Microplates stand on a tray that the user slides off the dispenser by hand for cleaning. Datum: middle of the microplate, on the carrier's top face; (x forward, y right), mm.

- Microplate: 85.48 x 127.76, up to 0.3 kg, lifted out by its front edge.
- Carrier: supports the tray back from x -26. Two posts under the tray, M3 screws at (-57, ±55), enter its slots from the front.
- Latch: a sprung pin at (-54, 0) with a 3.95 stem and a 45° cone, 8.4 in diameter at z 2. It can rise by 2 and must draw the tray rearwards.
- Levelling screws in the carrier at (-31, ±42) need a 2 mm hexagon key from above.
- On top, M3 screws: plate guides (±25, -70.5), (-38, 70.5), (-20, 70.5); corner spring (45.6, 71.2).
- A yoke stands at x -67.
- Buffers, 70% ethanol; 4 to 40 °C.
- 300 yearly.

A tray that is wiped with ethanol should be flat and bare, so this is one sheet of 304 stainless, laser-cut and tapped. At 2 mm thick it gives the M3 screws four turns of thread. The plate's weight, 26 mm in front of the carrier, causes only 2.9 x 26 / (150 x 2² / 6) = 0.8 MPa.

The sheet measures 111.5 x 150 mm, enough for the guides' screws beside the plate, and ends 5.5 mm before the yoke.

At the rear a vee, about 12 mm wide, finds the pin and lifts its cone. The throat, 4.8 mm after rounding, lets only the stem through. Behind it two flanks at 45°, 4.2 mm from the pin's axis, bear on the cone, which pushes them rearwards.

A cut-out 10 mm deep in the front edge bares 2.7 mm of the plate's underside for a fingertip. Two 2.6 mm holes let the key reach the levelling screws.

CAD program (build123d, mm):

```python
"""Stage."""

from build123d import *

STAGE_T = 2
PLATE = (85.48, 127.76, 14.35)
PLATE_R = 3.2
STAGE_HALF = (50, 75)
LEAF_REACH = 9.5
LEAF_PRESS = 0.6
LEAF_AT = Pos(PLATE[0] / 2 - PLATE_R, PLATE[1] / 2 - PLATE_R, STAGE_T) * Rot(Z=60) * Pos(PLATE_R + LEAF_REACH - LEAF_PRESS, 0)
POSTS = [(-57, -55), (-57, 55)]
LEVELLERS = [(-31, -42), (-31, 42)]
PLUNGER_X = -54
PLUNGER_SEAT = 4.2
GUIDE_HOLES = [(-25, -70.5), (25, -70.5)]
CORNER_HOLES = [(-38, 70.5), (-20, 70.5)]
STAGE_HOLES = POSTS + GUIDE_HOLES + CORNER_HOLES + [tuple(LEAF_AT.position)[:2]]
CUT = Mode.SUBTRACT
DOWN = (Align.CENTER, Align.CENTER, Align.MAX)
WAY = {"+X": (1, 0, 0), "-X": (-1, 0, 0), "+Y": (0, 1, 0), "-Y": (0, -1, 0), "+Z": (0, 0, 1), "-Z": (0, 0, -1)}


def on(face, level, points=((0, 0),)):
    """Places on a face that looks that way; points give the other two coordinates in x, y, z order."""
    k = "XYZ".index(face[1])
    return [Plane((*p[:k], level, *p[k:]), (0, 1, 0) if k == 0 else (1, 0, 0), WAY[face]).location for p in points]


def span(a0, a1, b0, b1, r=0, mode=Mode.ADD):
    """A rectangle between limits, in the open sketch."""
    with Locations(((a0 + a1) / 2, (b0 + b1) / 2)):
        if r:
            RectangleRounded(abs(a1 - a0), abs(b1 - b0), r, mode=mode)
        else:
            Rectangle(abs(a1 - a0), abs(b1 - b0), mode=mode)


def holes(places, d, depth):
    with Locations(*places):
        Cylinder(d / 2, depth, align=DOWN, mode=CUT)


front, half = STAGE_HALF
with BuildPart() as p:
    with BuildSketch() as s:
        span(POSTS[0][0] - 4.5, front, -half, half)
        Polygon((front, -36), (front, 36), (front - 10, 26), (front - 10, -26), align=None, mode=CUT)
        fillet(s.vertices(), 2)
        with Locations((PLUNGER_X, 0)):  # a vee leads to the seat, whose rear flanks bear on the plunger's cone
            Polygon((-2, 0), (-12, 10), (-12, -10), align=None, mode=CUT)
        with Locations(Pos(PLUNGER_X, 0) * Rot(Z=-45)):
            span(-PLUNGER_SEAT, PLUNGER_SEAT + 1, -PLUNGER_SEAT, PLUNGER_SEAT + 1, mode=CUT)
        fillet([v for v in s.vertices() if v.X < 0 and abs(v.Y) < 10], 1)
    extrude(amount=STAGE_T)
    holes(on("+Z", STAGE_T, STAGE_HOLES), 3, STAGE_T)
    holes(on("+Z", STAGE_T, LEVELLERS), 2.6, STAGE_T)

result = p.part
```
